- The visible half of a track's drive wheel, which also supports the whole wheel in the track's frame.
- Datum: the track's middle plane, outboard positive.
- Frame: ABS, from −5.8 to +5.8, with a bore tapering from 14.15 at −5.8 to 14.39 at +5.8.
- Inner half: a socket ending at −25.7. Its last 8 mm taper from 13.64 to 13.47 and hold four keys, 3 wide at the end with 2° flanks, reaching in to radius 5.6.
- An M3 screw with a wave washer 8 across clamps this half to the servo's shaft from outside; a snap-in cap then hides it.
- Belt: radius 29, 16 lugs a turn, 2.6 high, at +7 to +10.1, half a pitch on from the inner half's row. Belt edge at +24.
- Stall torque 0.47 N m; up to 57 N from the floor. Greased once, at assembly.
- 200,000 a year.

Acetal is the choice because this piece turns in an ABS bore and is greased only once. The journal is moulded in one with the wheel, 14.2 across at its root, and tapers by 0.6° a side like the bore. That leaves 0.2 of play all along. A shoulder at +6.1 gives 0.3 of end play.

The journal's end presses into the inner half, and four tapered ways take its keys. They fix the angle between the two rims, so both rows of lugs meet their notches.

The journal is hollow: about 10 across for the screwdriver, then an 8.4 pocket for the washer over a 1.8 floor. Its wall stays near 1.8 where it runs in the frame, which limits sink marks on the bearing.

The rim ends at +22, inside the belt's edge. Eight ribs on each side and eight 9 mm holes shape the web. The hub has a 14.9 seat, two windows and two slots for the cap.

CAD program (CadQuery, mm):

```python
"""Outer drive wheel."""

import math
import cadquery as cq

WALL = 1.8
DRAFT, FINE_DRAFT = 1.0, 0.6            # shells; ribs, bores and treads
RIB = 1.3
LEAD_IN = 0.4
CENTRE_HOLE = 3.4
WASHER_D = 8
DRIVE_R = 29
TEETH = 16                              # notches in the drive wheel
END_PLAY = 0.3
FRAME_HALF = 5.8
HUB_FROM = FRAME_HALF + END_PLAY
RIM_FROM, NOTCH_TO, TOOTH_GAP = 6.5, 10.5, 5.4
CONE_TO = 27.5
DRIVE_HUB_D = 17.6
JOURNAL_D = 14.2
GRIP_L = 8
WEDGES, WEDGE_W, WEDGE_R, WEDGE_TAPER, WEDGE_TIGHT = 4, 3, 5.6, 2, 0.04     # keys that clock the two halves without lash
WASHER_POCKET = WASHER_D + 0.4
OUTER_TO, OUTER_WEB, WINDOWS, WINDOW_D, WINDOW_R = 22, 20, 8, 9, 18.5       # outer face
CAP_BORE = 14.9
CAP_PLAY = 0.2
CAP_LEG_W = 3
CAP_CATCH = 9.5
CAP_KEY_W, CAP_KEY_H, CAP_KEY_LEAD = 2, 1.7, 10                             # the cap seats only with its barbs at the windows


def lean(height, angle=DRAFT):
    return abs(height) * math.tan(math.radians(angle))


def level(z0, z1):
    """A workplane at z0 that faces z1."""
    return cq.Workplane(cq.Plane(origin=(0, 0, z0), xDir=(1, 0, 0), normal=(0, 0, z1 - z0)))


def turned(profile):
    """A body of revolution about the upright axis from (radius, z) corners."""
    return cq.Workplane("XZ").polyline(profile).close().revolve(360, (0, 0, 0), (0, 1, 0))


def spokes(count, inner, outer, z0, z1, first=0, width=RIB, angle=FINE_DRAFT):
    """Radial bars from z0 up or down to z1; their sides lean inward by the draft."""
    return (
        level(z0, z1)
        .polarArray((inner + outer) / 2, first, 360, count)
        .rect(outer - inner, width)
        .extrude(abs(z1 - z0), taper=angle)
    )


def tooth_gaps(first=0):
    # Notches in a drive wheel's rim for one row of the belt's lugs
    return spokes(TEETH, DRIVE_R - 4, DRIVE_R + 2, RIM_FROM, NOTCH_TO, first, TOOTH_GAP, 3)


def journal(z):
    """The journal's radius at z outboard of the track's middle plane."""
    return JOURNAL_D / 2 - lean(HUB_FROM - z, FINE_DRAFT)


def wedges(z0, z1, width, radius):
    """The ways in the journal's end for the tapered keys in the inner half's socket."""
    return spokes(WEDGES, radius, JOURNAL_D / 2 + 1, z0, z1, 0, width, WEDGE_TAPER)


def rim(z):
    return DRIVE_R - lean(z - NOTCH_TO, FINE_DRAFT)


def cap_windows():
    """Two windows in the outer wheel's hub, whose tops the cap's barbs catch under."""
    half, reach = CAP_LEG_W / 2 + 0.5, DRIVE_HUB_D / 2 + 0.5
    top = OUTER_TO - CAP_CATCH
    windows = level(HUB_FROM, top).rect(2 * reach, 2 * half).extrude(top - HUB_FROM, taper=DRAFT)
    return windows.cut(cq.Workplane("XY").circle((JOURNAL_D + 0.1) / 2).extrude(OUTER_TO))


def make_outer_drive_wheel():
    under, inner, hub = OUTER_WEB - WALL, DRIVE_R - WALL, DRIVE_HUB_D / 2
    tip = WALL - CONE_TO
    grip, seat = tip + GRIP_L, CAP_BORE / 2
    wheel = turned([
        (0, tip), (journal(tip) - LEAD_IN, tip), (journal(tip + LEAD_IN), tip + LEAD_IN), (journal(HUB_FROM), HUB_FROM),
        (hub - 0.1, HUB_FROM), (hub + 0.1, under), (inner - 0.2, under), (inner, RIM_FROM), (DRIVE_R - 0.1, RIM_FROM),
        (DRIVE_R, NOTCH_TO), (rim(OUTER_TO), OUTER_TO - LEAD_IN), (DRIVE_R - LEAD_IN, OUTER_TO), (inner, OUTER_TO),
        (inner - 0.5, OUTER_WEB), (hub + 0.5, OUTER_WEB), (hub, OUTER_TO), (0, OUTER_TO),
    ])
    wheel = wheel.cut(wedges(tip, grip, WEDGE_W - WEDGE_TIGHT, WEDGE_R - 0.2))
    between = 180 / WINDOWS
    wheel = wheel.union(spokes(WINDOWS, hub - 0.5, inner + 0.5, under, NOTCH_TO + 2, between))
    wheel = wheel.union(spokes(WINDOWS, hub - 0.5, inner + 0.5, OUTER_WEB, OUTER_TO - 0.8, between))
    wheel = wheel.cut(
        cq.Workplane("XY", origin=(0, 0, under))
        .polarArray(WINDOW_R, 0, 360, WINDOWS)
        .circle(WINDOW_D / 2)
        .extrude(WALL)
    )
    # Stepped bore: the cap's seat, the way of the driver, and the floor that the centre screw bears on
    step, low, pocket = HUB_FROM + WALL, grip + WALL, WASHER_POCKET / 2
    wheel = wheel.cut(turned([
        (0, OUTER_TO), (seat + LEAD_IN, OUTER_TO), (seat, OUTER_TO - LEAD_IN), (seat - 0.15, step), (journal(step) - WALL, step),
        (journal(low) - WALL, low), (pocket + 0.1, low - 1), (pocket, tip + WALL), (CENTRE_HOLE / 2, tip + WALL),
        (CENTRE_HOLE / 2, tip), (0, tip),
    ]))
    wheel = wheel.cut(cap_windows())
    # Slots for the cap's keys, and the notches, half a pitch on from the inner half's
    depth = CAP_KEY_H + CAP_PLAY
    wheel = wheel.cut(
        level(OUTER_TO, OUTER_TO - depth)
        .rect(CAP_KEY_W + CAP_PLAY, 2 * (hub + 1.5))
        .extrude(depth, taper=CAP_KEY_LEAD)
    )
    return wheel.cut(tooth_gaps(180 / TEETH))


result = make_outer_drive_wheel()
```
